A drone's folding arm is locked by a hand-turned aluminium sleeve, 60 mm across, with shallow grip flutes. An 8 mm spray hose has to pass along the outside of it.

The part keeps the hose beside the sleeve in flight:
- It sits on the 60 mm surface, which is 28 mm long, and leaves most of it free for the hand.
- The hose runs parallel to the sleeve. Its next holder is 74 mm further out, 26 mm from the arm's axis.
- Before the sleeve is turned, the operator frees the hose with gloved fingers and no tools, and puts it back afterwards. This happens several times a day.
- It must stay put under vibration, and stand sun, frost and crop chemicals.

Yearly need: 2,000.

The hose must snap out and in many times a day, which asks for a soft, springy part. Silicone keeps its spring in frost and sun. One pressed moulding makes ring and eye together, and the same section through the full width lets the mould part at one end face.

The ring's free bore is 57 mm. On the 60 mm sleeve it stretches by 5%, which grips without glue, and the flutes help against slipping. It is 7 mm wide, a quarter of the sleeve's surface, so the hand keeps the rest.

The eye's centre lies 36.2 mm from the ring's, which puts the hose just outside the ring. Its bore is 8.2 mm for the 8 mm hose, with a 2.5 mm wall. A 2 mm slit on the outer side opens when the hose is pulled and closes behind it.

CAD program (CadQuery, mm):

```python
"""Hose band. The hose is slipped out of the eye before the sleeve is turned."""

import cadquery as cq

SLEEVE_D = 60
BAND_W = 7
BAND_T = 2
BAND_GRIP = 3
HOSE_D = 8
BAND_EYE = SLEEVE_D / 2 + BAND_T + HOSE_D / 2 + 0.2

profile = (
    cq.Sketch()
    .circle(SLEEVE_D / 2 + BAND_T)
    .push([(BAND_EYE, 0)])
    .circle(HOSE_D / 2 + 0.2 + BAND_T + 0.4)
    .circle(HOSE_D / 2 + 0.1, mode="s")
    .reset()
    .push([(BAND_EYE + HOSE_D / 2, 0)])
    .rect(HOSE_D, 2, mode="s")
    .reset()
    .circle((SLEEVE_D - BAND_GRIP) / 2, mode="s")
    .clean()
)

band = (
    cq.Workplane("XY")
    .workplane(offset=-BAND_W / 2)
    .placeSketch(profile)
    .extrude(BAND_W)
)

result = band
```
